Thirty times a year, a benchtop milling machine needs the roof and front of the hood that covers its moving head; sizes are in mm from the machine's centre plane (x), its rear wall (y) and the bench (z). The skin spans two side plates with inner faces at x = ±208, meets a removable rear panel (outer face y = 64, top edge z = 622) and ends in front at y = 322, z = 421, and under it a drag chain reaches z = 623 between y = 70 and 103 and a motor z = 618 between y = 177 and 215, both travelling across. A clear guard of about 1 kg turns up about an axis at y = 335, z = 410, must open at least 70° and then leans on the skin with its top, which lies 10.5 above that axis when shut.

The skin has to clear the head closely and stop the guard without denting. One 3 mm sheet of 5052-H32 does both; it is laser cut, its front is rolled, and the rear lip and the brow are folded. This alloy takes the inside bend radius of 3 mm, one sheet thickness, and welds to the side plates.

The front is bowed to a radius of about 375 mm. Over its 184 mm height that makes a curve 11 mm deep, so across the 416 mm span the sheet resists the guard far better than a flat one. The bow's foremost line, near y = 330, stays behind the hinge axis, and the guard opens to about 85° before it touches.

The top falls 9 mm toward the brow and still clears chain and motor by about 7 mm. The rear lip is 11.5 mm high. It stiffens the edge of the roof and ends 0.5 mm above the rear panel, which can therefore come off alone.

The model, in OpenSCAD:

```openscad
// Hood wrap. Rear lip, top and bowed front.

$fn = 96;

WALL = 3;
BEND = 6;
HOOD_W = 440;
SIDE_T = 12;
HOOD_Y0 = 64;
HOOD_Y1 = 322;
SEAM_Z = 421;
HEIGHT = 634;
HOOD_PEAK = [308, 625];  // y, z of the brow
HOOD_BOW = [314, 605];   // y, z where the bowed front begins
INNER_X = HOOD_W / 2 - SIDE_T;
PANEL_Z1 = 622;
BOW_STEPS = 48;
eps = 0.01;

// Points of an arc that leaves p0 along dir and bends clockwise to p1.
function tangent_arc(p0, p1, dir, steps) =
    let (
        chord = p1 - p0,
        heading = atan2(dir[1], dir[0]),
        half = heading - atan2(chord[1], chord[0]),
        r = norm(chord) / (2 * sin(half)),
        start = heading + 90,
        centre = p0 - r * [cos(start), sin(start)]
    )
    [for (i = [0:steps])
        let (a = start - 2 * half * i / steps)
        centre + r * [cos(a), sin(a)]];

// The hood's side view in y and z, t inside its skin.
module hood_profile(t) {
    offset(delta = -t)
        offset(r = BEND) offset(delta = -BEND)
            polygon(concat(
                [[HOOD_Y1 - 4, SEAM_Z - 20],
                 [HOOD_Y0, SEAM_Z - 20],
                 [HOOD_Y0, HEIGHT],
                 HOOD_PEAK],
                tangent_arc(HOOD_BOW, [HOOD_Y1, SEAM_Z], HOOD_BOW - HOOD_PEAK, BOW_STEPS)
            ));
}

module wrap_profile() {
    difference() {
        // open below the seam
        intersection() {
            hood_profile(0);
            translate([HOOD_Y0 - 10, SEAM_Z])
                square([HOOD_Y1 - HOOD_Y0 + 40, HEIGHT - SEAM_Z + 10]);
        }
        hood_profile(WALL);

        // below the rear lip
        translate([HOOD_Y0 - 1, SEAM_Z - 1])
            square([WALL + 1 + eps, PANEL_Z1 + 0.5 - SEAM_Z + 1]);

        // the cut edge is square to the sheet
        polygon([
            [HOOD_Y1 + 5, SEAM_Z - 1.1],
            [HOOD_Y1 - 5, SEAM_Z + 1.1],
            [HOOD_Y1 - 5, SEAM_Z - 1.1]
        ]);
    }
}

rotate([90, 0, 90])
    linear_extrude(height = 2 * INNER_X, center = true)
        wrap_profile();
```
